A robot's forearm tube must be joined to its wrist housing so that the wrist can be taken off for service. You are designing the piece between them, one per arm, 600 a year.

Zero is the housing's end face, plus toward the tube. The housing's end face is flat out to Ø69, and has a Ø56 H6 bore 16 mm deep, then Ø51. Two 3 mm dowels on Ø63 (22.5°, 202.5°) stand 3 mm proud. Eight M3 screws cross the bore's wall at −4.1 mm, leaning 15° toward plus, at −2.1°, 42.9°, 92.1°, 137.1° and opposite, and reach 8.5 mm past it. An M3 index screw at 0°, −14.2 mm, reaches radius 25.2.

A rubber lip needs a flat face at +1 mm, out to Ø74. The aluminium tube, Ø75, starts at +4 and is bored to Ø70 for 25 mm; a 3 mm pin crosses it at +16, at 0°. Wires with 8.6 × 3.8 mm plugs pass through. Bending: 18 N m held, about 67 N m in an emergency stop.

One end must come apart and the other never does, so the piece is a plug at the housing and a bonded spigot at the tube. Its main shapes are round, and it is turned from 6061-T6.

The plug has a Ø56 pilot and a Ø68.6 shoulder that seats on the housing. Inside the pilot the metal is solid, 14.5 mm thick around a Ø30 hole for the wires. This holds the slanted M3 threads, which stay blind. They start 3.5 mm deep, so the screws stretch over about 7 mm and hold their preload better. Two blind holes take the dowels, and a 3.4 mm slot lets the index screw pass in one position only.

A Ø75 collar, 3 mm thick, gives the rubber lip its face and the tube its stop. The spigot is 24 mm long with a 4 mm wall. In an emergency stop its bond sees 67,000 / (π × 35² × 23) = 0.8 MPa, and the cross pin secures it.

The model, in OpenSCAD:

```openscad
// Forearm end. z points toward the tube, and the housing's end face, the brief's zero, lies at z = 10.

$fn = 96;

eps = 0.01;

SNUG = 0.006;  // the pilots of the couplings and of the cable tubes
BOND = 0.03;  // adhesive gap
LEAD = 0.5;  // lead-in chamfer
EDGE = 0.3;  // broken edge
RUNNING_GAP = 1;  // from the housing's end face to the face that the rubber lip touches

// the socket in a neck, whose bore centres the next module's output flange and whose face carries the flange's shoulder
ring = 10;
ring_r = 35;
socket_r = 28;
socket_floor = -6;
throat_r = 25.5;
shoulder_r = 34.3;

// its slanting screws, its two dowels, and the index screw
joint_screw = [3, 12];
joint_screws = 8;
joint_slant = 15;
joint_z = 4;
joint_sink = 4.3;
joint_relief = 3.5;
joint_dowel = 3;
joint_dowel_r = 31.5;
joint_dowels = [22.5, 202.5];
dowel_proud = 3;

FLOOR_GAP = 0.5;  // a flange seats on its shoulder, and stays clear of the socket's floor
SKIRT_PLAY = 0.2;  // a flange's skirt leads its pilot in
PILOT_FROM = 2;
DOWEL_PLAY = 0.05;  // on the diameter, of a coupling's dowels
INDEX_Z = -4.2;  // the index screw, behind a neck's shoulder
FOREARM_R = 37.5;
SPIGOT_R = 35;
SPIGOT = 24;
SPIGOT_BORE_R = 31;
END_FLANGE = 3;
END_BORE_R = 15;
CROSS_PIN = 3;
PITCH = 0.5;
CLEAR = 3.4;
WASHER = 0.5;  // ISO 7092: thickness

// From the ring's outside to its bore, along a joint screw.
ring_wall = (ring_r - socket_r) / cos(joint_slant);

// Joint screws that stand at right angles to each other, and so share a setting of the angle plate
spread = asin(pow(tan(joint_slant), 2)) / 2;
joint_angles = [
    for (k = [0 : joint_screws - 1])
        let (angle = k * 360 / joint_screws)
            if (angle % 180 < 90)
                each [angle - spread, angle + 90 + spread]
];

// The depth of a blind hole over a socket's dowel.
dowel_room = dowel_proud + 0.5;

// How far a joint screw enters the flange.
joint_grip = joint_screw[1] - WASHER + joint_sink - ring_wall;

// A blind thread runs two pitches past the screw's tip.
thread_depth = round(10 * (joint_grip + 2 * PITCH)) / 10;

plug_end = socket_floor + FLOOR_GAP;
slot_depth = INDEX_Z - plug_end + 2;

END_STEP = ring + RUNNING_GAP;
tube_end = END_STEP + END_FLANGE;

// The length of a drill's point.
function point_of(d) = 0.3 * d;

// The stock drill that leaves about 0.1 a side.
function before_reaming(d) = round(20 * (d - 0.2)) / 20;

module drilled(d, depth) {
    rotate_extrude()
        polygon([[0, 1], [0, -depth - point_of(d)], [d / 2, -depth], [d / 2, 1]]);
}

module stepped(d, depth, core, floor_depth) {
    rotate_extrude()
        polygon([
            [0, 1], [0, -floor_depth - point_of(core)],
            [core / 2, -floor_depth], [core / 2, -depth],
            [d / 2, -depth], [d / 2, 1]
        ]);
}

module tapped(d, depth) {
    stepped(d, depth, d - PITCH, depth + 3 * PITCH);
}

module reamed(d, depth) {
    stepped(d, depth, before_reaming(d), depth + 0.5);
}

// The joint screws point inward and away from the housing, so that they draw the flange down on the ring's face and the ring onto its pilot.
module joint_places(depth = 0) {
    for (a = joint_angles)
        rotate([0, 0, a])
            translate([ring_r, 0, joint_z])
                rotate([0, 90 + joint_slant, 0])
                    translate([0, 0, -depth])
                        children();
}

// What a socket asks of the flange that enters it: threads that begin deep, so that the joint screws stretch over a long grip, and a slot for the index screw.
module plug_holes() {
    joint_places(ring_wall) {
        tapped(joint_screw[0], thread_depth);
        drilled(CLEAR, joint_relief);
    }
    translate([socket_r, 0, plug_end])
        cube([2 * (socket_r - throat_r + 1), CLEAR, 2 * slot_depth], center = true);
}

// In the frame of the first wrist's socket
module forearm_end_section() {
    skirt = socket_r - SKIRT_PLAY;
    pilot = socket_r - SNUG;
    seat = SPIGOT_R - BOND;
    polygon([
        // skirt, pilot and shoulder
        [throat_r, plug_end],
        [skirt - LEAD, plug_end], [skirt, plug_end + LEAD],
        [skirt, PILOT_FROM - 1],
        [pilot, PILOT_FROM],
        [pilot, ring],
        [shoulder_r - EDGE, ring], [shoulder_r, ring + EDGE],
        // flange
        [shoulder_r, END_STEP],
        [FOREARM_R - EDGE, END_STEP], [FOREARM_R, END_STEP + EDGE],
        [FOREARM_R, tube_end],
        // spigot
        [seat, tube_end],
        [seat, tube_end + SPIGOT - LEAD], [seat - LEAD, tube_end + SPIGOT],
        [SPIGOT_BORE_R, tube_end + SPIGOT],
        [SPIGOT_BORE_R, tube_end + 2],
        // bore
        [END_BORE_R + 1, tube_end + 2], [END_BORE_R, tube_end + 1],
        [END_BORE_R, 2.5], [END_BORE_R + 1, 1.5],
        [throat_r, 1.5]
    ]);
}

difference() {
    rotate_extrude($fn = 192)
        forearm_end_section();

    plug_holes();

    // dowel holes
    for (a = joint_dowels)
        rotate([0, 0, a])
            translate([joint_dowel_r, 0, ring])
                rotate([180, 0, 0])
                    reamed(joint_dowel + DOWEL_PLAY, dowel_room);

    // cross pin
    translate([SPIGOT_R + 1, 0, tube_end + SPIGOT / 2])
        rotate([0, -90, 0])
            cylinder(d = CROSS_PIN, h = 6 + eps);
}
```
